Above a stove's fire, the baffle makes the gases travel forward before they reach the flue. Datum: the level of the firebrick tops, at the centre of the stove, y to the back.

- It rests on side bricks whose inner faces are at x ±136, from y -108 to 89.
- A back brick stands from y 83 to 108. Its top can be shaped to suit.
- The front pair of side bricks stand loose, and the baffle must keep them from falling inward.
- A rear flue outlet, 120 mm across, is centred 49 mm up and must stay open.
- It is lowered in between two 8 mm rods at x ±152, and past a flange of the back panel, 120 above the datum, that reaches forward to y 103.
- Two loose shields, 6 mm thick, stand on it at x ±135 and must stay upright.
- Flame touches it; it must be free to grow and lift out by hand.
- 2,500 a year.

Lying loose on the bricks, the baffle can grow and lift out. It is 292 wide, which laps each side brick by 10 and clears the rods by 2. Its rear edge, at y 120, ends up 17 behind the flange's front edge. It is therefore lowered in 20 forward of its place, slid back while its hooks are still above the back brick, and set down; it lifts out the same way.

The outlet's lower edge is 11 below the brick tops. I therefore dish the rear by 22, so that the 6 mm plate's top lies at -16 there. The front is arched up by 35 instead, and the surface runs straight from one shape to the other.

Two feet, 25 deep, stand 2 inside the front side bricks and stop them from tipping in. Two hooks, 12 deep, drop 1 behind the back brick, which keeps the baffle from sliding forward. Pairs of ribs 10 high form grooves 8 wide for the shields.

It is sand cast in grey iron, without a core, in a two-part mould whose parting follows the arch and dish, and left bare, since paint would burn off.

The model, in FreeCAD:

```python
"""Baffle. Arched in front, dished behind for the rear outlet."""

import math

import FreeCAD as App
import Part
from FreeCAD import Vector

WALL = 6
DRAFT = 2
JOINT = 1
RAIL_H = 12
BRICK_X = 161
BRICK_Y = 108
BRICK_T = 25
BAFFLE_X, BAFFLE_FRONT, BAFFLE_REAR, BAFFLE_SPAN, BAFFLE_ARCH, BAFFLE_DISH = 146, -70, 120, 120, 35, 22  # it passes between the tie rods
GUARD_X = 135
SIDES = (-1, 1)


def span(x0, x1, y0, y1, z, corner, inset=0):
    """A rectangle from edge to edge, on both sides of the baffle."""
    wires = []
    for s in SIDES:
        centre = s * (x0 + x1) / 2
        half = (x1 - x0) / 2 - corner
        left, right = centre - half, centre + half
        front, rear = y0 + corner, y1 - corner
        arcs = [
            Part.makeCircle(corner - inset, Vector(x, y, z), Vector(0, 0, 1), angle, angle + 90)
            for x, y, angle in ((right, rear, 0), (left, rear, 90), (left, front, 180), (right, front, 270))
        ]
        edges = []
        for arc, following in zip(arcs, arcs[1:] + arcs[:1]):
            edges += [arc, Part.makeLine(arc.Vertexes[-1].Point, following.Vertexes[0].Point)]
        wires.append(Part.Wire(edges))
    return wires


def drafted(x0, x1, y0, y1, z, height, corner):
    """Blocks on both sides of the baffle, narrowing from z over the signed height."""
    inset = abs(height) * math.tan(math.radians(DRAFT))
    roots = span(x0, x1, y0, y1, z, corner)
    tips = span(x0, x1, y0, y1, z + height, corner, inset)
    return [Part.makeLoft([root, tip], True, True) for root, tip in zip(roots, tips)]


def baffle_section(y, rise):
    a, b = Vector(-BAFFLE_SPAN, y, 0), Vector(BAFFLE_SPAN, y, 0)
    c, d = Vector(BAFFLE_SPAN, y, WALL), Vector(-BAFFLE_SPAN, y, WALL)
    return Part.Wire([
        Part.Arc(a, Vector(0, y, rise), b).toShape(),
        Part.makeLine(b, c),
        Part.Arc(c, Vector(0, y, WALL + rise), d).toShape(),
        Part.makeLine(d, a),
    ])


baffle = Part.makeLoft(
    [baffle_section(BAFFLE_FRONT, BAFFLE_ARCH), baffle_section(BAFFLE_REAR, -BAFFLE_DISH)],
    True,
    True,
)
parts = [
    Part.makeBox(BAFFLE_X - BAFFLE_SPAN, BAFFLE_REAR - BAFFLE_FRONT, WALL, Vector(x, BAFFLE_FRONT, 0))
    for x in (-BAFFLE_X, BAFFLE_SPAN)
]

# grooves for the side guards
for x in (GUARD_X - 7, GUARD_X + 7):
    parts += drafted(x - 3, x + 3, BAFFLE_FRONT + 5, BRICK_Y - 5, WALL, 10, 2)

# feet that keep the front bricks upright
parts += drafted(BRICK_X - BRICK_T - 9, BRICK_X - BRICK_T - 2 * JOINT, BAFFLE_FRONT + 5, BAFFLE_FRONT + 25, 0, -25, 2)

# hooks behind the back brick, which keep it from sliding forward
parts += drafted(BAFFLE_SPAN + 2, BAFFLE_X - 2, BRICK_Y + JOINT, BRICK_Y + JOINT + WALL, 0, -RAIL_H, 2)

result = baffle.fuse(parts).removeSplitter()
Part.show(result)
```
